Task: the joint between a drone's landing leg and the beam above it. Datum is where the leg's centre line meets the beam's flat underside, with x outboard and y the way the leg rakes.

The underside runs from x = -10.7 to 29.3 and is long in y. The same part serves front and rear legs. The beam can take M4 blind nuts, except where a 12 mm plate fills it: from y = -26 to -14 at the rear legs, and from y = -52 to -40 at the front ones. Beside the rear legs the arm's fork stands at x = 28.1 and reaches 32 mm below the underside. At the front legs a corner gusset lies on the underside from y = 52.5 onward. The leg is a 28 mm aluminium tube that leans outboard by 14.5° and rakes 28° toward y. Its end is cut square, 15 mm down the leg from the datum.

In a drifting landing the foot, 0.48 m below, is pushed sideways with 116 N. A crossbar near the ground keeps the legs from spreading under the weight, so count on about 55 N m at the beam. The leg must not pull out in flight, and a bent one has to be replaceable with hand tools. Mud, spray and moisture are normal. 2,000 a year.

A leg that leans two ways would be awkward to machine for, but a mould can simply open along the leg. The socket is glass-filled nylon, PA6-GF30, which does not corrode in spray. Its sleeve covers 55 mm of the tube, and an M4 cross bolt 58 mm down the leg keeps the tube in.

A moulded bore needs draft, which would let the tube rock. Six ribs therefore stand in the bore as lands and are bored parallel to 28.15 mm. They also stop the tube's end.

Four M4 screws hold the flange. It is 5.4 mm thick under the three that stand on the side away from the rake and 3.6 mm at the fourth, with a ramp between. A web braces the sleeve, and a 1.5 mm fillet softens its root. The peak there is estimated at 75 MPa, against about 105 for moist nylon, and needs a drop test.

The model, in CadQuery:

```python
"""Leg socket A."""

from math import radians, tan
import cadquery as cq

SEAT_DRAFT = 0.6
CLEAR = {3: 3.4, 4: 4.5, 5: 5.5, 6: 6.6}  # ISO 273 clearance holes
FAR = 900  # reach of cutting bodies
LEG_D = 28
SPLAY = 14.5
RAKE = 28
SOCKET_DEPTH, SOCKET_WALL, SOCKET_FLOOR, SOCKET_RIB, SOCKET_PLAY = 70, 2.5, 2, 2.6, 0.15
SOCKET_FLANGE, SOCKET_T, SOCKET_R = [(-21, -25, 8), (-7, -40, 5), (28, -39, 5), (28, 30, 8), (13, 52, 4), (-9, 51, 5), (-21, 17, 8)], (5.4, 3.6), 1.5
SOCKET_RAMP = (-3, 12)  # y: the flange is thicker where three of its screws pull
SOCKET_SCREWS, SOCKET_WEB, SOCKET_WEB_TURN, SOCKET_LAND = [(-3, -33), (21, -33), (22.8, -8), (-3, 44)], 36, 16, 26.5
LEG_SEAT, LEG_BOLT, LEG_BOLT_GRIP, LEG_BOLT_PAD = 15, 58, 17.3, 8


def turned(profile):
    """A profile of (radius, height), revolved about the Z axis."""
    return cq.Workplane("XZ").polyline(profile).close().revolve(360, (0, 0, 0), (0, 1, 0))


def on_leg(body):
    """A body drawn along Z, turned to the way that the leg points."""
    return body.rotate((0, 0, 0), (1, 0, 0), RAKE + 180).rotate((0, 0, 0), (0, 1, 0), -SPLAY)


def below(z):
    """All the space under a height."""
    return cq.Workplane("XY", origin=(0, 0, z)).rect(2 * FAR, 2 * FAR).extrude(-FAR)


def socket_thickness(y):
    return SOCKET_T[y > SOCKET_RAMP[0]]


def socket_slab():
    underside = [(y, -socket_thickness(y)) for y in (-FAR, *SOCKET_RAMP, FAR)]
    return cq.Workplane("YZ").polyline([(-FAR, 0), *underside, (FAR, 0)]).close().extrude(FAR, both=True)


def socket_moulding():
    """It hangs under the side beam, with x outward and y the way that the leg rakes. Its draft runs along the leg.
    A landing with 0.5 g of drift puts 54 N m on it, and 75 MPa at the sleeve's root; moist, it bears 105."""
    lean, top = tan(radians(SEAT_DRAFT)), -LEG_SEAT
    mouth = LEG_D / 2 + SOCKET_PLAY + (SOCKET_DEPTH - LEG_SEAT) * lean
    taper, pad = (SOCKET_DEPTH - top) * lean, LEG_BOLT_GRIP + (LEG_BOLT - top) * lean

    web_side = [(0, 0), (0, SOCKET_DEPTH), (-mouth, LEG_BOLT), (-SOCKET_WEB, SOCKET_WEB * tan(radians(RAKE)) + SOCKET_FLOOR)]
    web = (
        cq.Workplane("XY")
        .center(0, -(SOCKET_WEB + 1) / 2)
        .rect(SOCKET_RIB, SOCKET_WEB + 1)
        .extrude(SOCKET_DEPTH, taper=SEAT_DRAFT)
        .intersect(cq.Workplane("YZ").polyline(web_side).close().extrude(FAR, both=True))
        .rotate((0, 0, 0), (0, 0, 1), SOCKET_WEB_TURN)
    )
    bolt_pad = (
        cq.Workplane("XY", origin=(0, 0, top))
        .rect(2 * pad, LEG_BOLT_PAD)
        .extrude(SOCKET_DEPTH - top, taper=SEAT_DRAFT)
    )
    sleeve = (
        turned([(0, top), (mouth + SOCKET_WALL + taper, top), (mouth + SOCKET_WALL, SOCKET_DEPTH), (0, SOCKET_DEPTH)])
        .union(bolt_pad)
        .union(web)
    )

    flange = cq.Workplane("XY").polyline([p[:2] for p in SOCKET_FLANGE]).close().extrude(-SOCKET_T[0])
    for x, y, r in SOCKET_FLANGE:
        flange = flange.edges(cq.selectors.NearestToPointSelector((x, y, -SOCKET_T[0] / 2))).fillet(r)
    flange = flange.intersect(socket_slab())

    # Six ribs bear the tube's end, and run up the drafted bore as lands that are bored parallel.
    rib_in, rib_out = LEG_D / 4, mouth + 2
    ribs = (
        cq.Workplane("XY", origin=(0, 0, top))
        .polarArray((rib_in + rib_out) / 2, 30, 360, 6)
        .rect(rib_out - rib_in, SOCKET_RIB)
        .extrude(SOCKET_DEPTH - 3 - top, taper=SEAT_DRAFT)
    )
    seat_r = LEG_D / 2 - (SOCKET_DEPTH - LEG_SEAT) * lean
    bore = (
        turned([(0, top), (mouth - taper, top), (mouth, SOCKET_DEPTH), (0, SOCKET_DEPTH)])
        .cut(ribs)
        .union(turned([(0, LEG_SEAT), (seat_r, LEG_SEAT), (LEG_D / 2, SOCKET_DEPTH), (0, SOCKET_DEPTH)]))
    )

    # a land for the gate
    land = (
        cq.Workplane("XZ")
        .polyline([(SOCKET_LAND + FAR * lean, -FAR), (FAR, -FAR), (FAR, FAR), (SOCKET_LAND - FAR * lean, FAR)])
        .close()
        .extrude(FAR, both=True)
    )

    # The sleeve's root, where it meets the underside of the flange
    root = cq.selectors.BoxSelector((-19, -22, -6), (23, 44, -3), boundingbox=True)
    return (
        on_leg(sleeve)
        .intersect(below(-1))
        .union(flange)
        .edges(root)
        .fillet(SOCKET_R)
        .cut(on_leg(bore).intersect(below(-SOCKET_FLOOR)))
        .cut(on_leg(land))
    )


tube = cq.Workplane("XY", origin=(0, 0, LEG_SEAT)).circle((LEG_D + SOCKET_PLAY) / 2).extrude(SOCKET_DEPTH - LEG_SEAT)
bolt = cq.Workplane("YZ", origin=(0, 0, LEG_BOLT)).circle(CLEAR[4] / 2).extrude(LEG_D, both=True)

part = socket_moulding().cut(on_leg(tube))
for x, y in SOCKET_SCREWS:
    part = part.cut(cq.Workplane("XY", origin=(x, y, 0)).circle(CLEAR[4] / 2).extrude(-socket_thickness(y)))
result = part.cut(on_leg(bolt))
```
